A robot charges by driving over a floor dock, whose contacts press upward on two metal contacts in its underside. This is one of those contacts; 4,000 a year.

The plastic underside is 6 above the track and 3 thick. You may sink the contact up to 1 into it. The floor has two 4.4 holes, 13 apart along the robot, for M4 studs pressed into the contact; one also takes the charging lead. A round caster pocket, 36 in diameter, has its centre 31 to one side and 6 nearer the robot's end.

It carries 20 A for about ten minutes, four times a day, with the dock pressing 7 N. The dock's contact must not catch on the plastic around it. Expect dust, occasional damp, and thousands of wiping contacts over five years.

With 20 A through a light 7 N touch, resistance matters most, so the pad is copper, nickel-plated by 8 µm against tarnish and wear.

It is a flat plate of 12 x 25, blanked with its two holes in one stroke. The 25 lies along the robot, which gives the dock some latitude in where the robot stops, and the narrow side keeps it 7 clear of the caster pocket.

At 1.5 thick in a recess 1 deep, the pad stands 0.5 proud, so the dock's contact meets metal and not the plastic's edge. It still clears the track by 5.5. The corners are rounded by 2.

Two 4 mm holes, 13 apart, take the pressed-in studs, which also stop the pad from turning. Beside a hole 8 x 1.5 mm of copper is left, or 1.7 A per mm² at full current, too little to warm it much.

The part in CadQuery (millimetres):

```python
"""Charging pad."""

import cadquery as cq

pad_w = 12
pad_l = 25
pad_t = 1.5
stud_d = 4
stud_pitch = 13

r = 2
points = [(0, -stud_pitch / 2), (0, stud_pitch / 2)]

result = (
    cq.Workplane("XY")
    .rect(pad_w, pad_l)
    .extrude(pad_t)
    .edges("|Z")
    .fillet(r)
    .faces(">Z")
    .workplane(origin=(0, 0, pad_t))
    .pushPoints(points)
    .hole(stud_d)
)
```
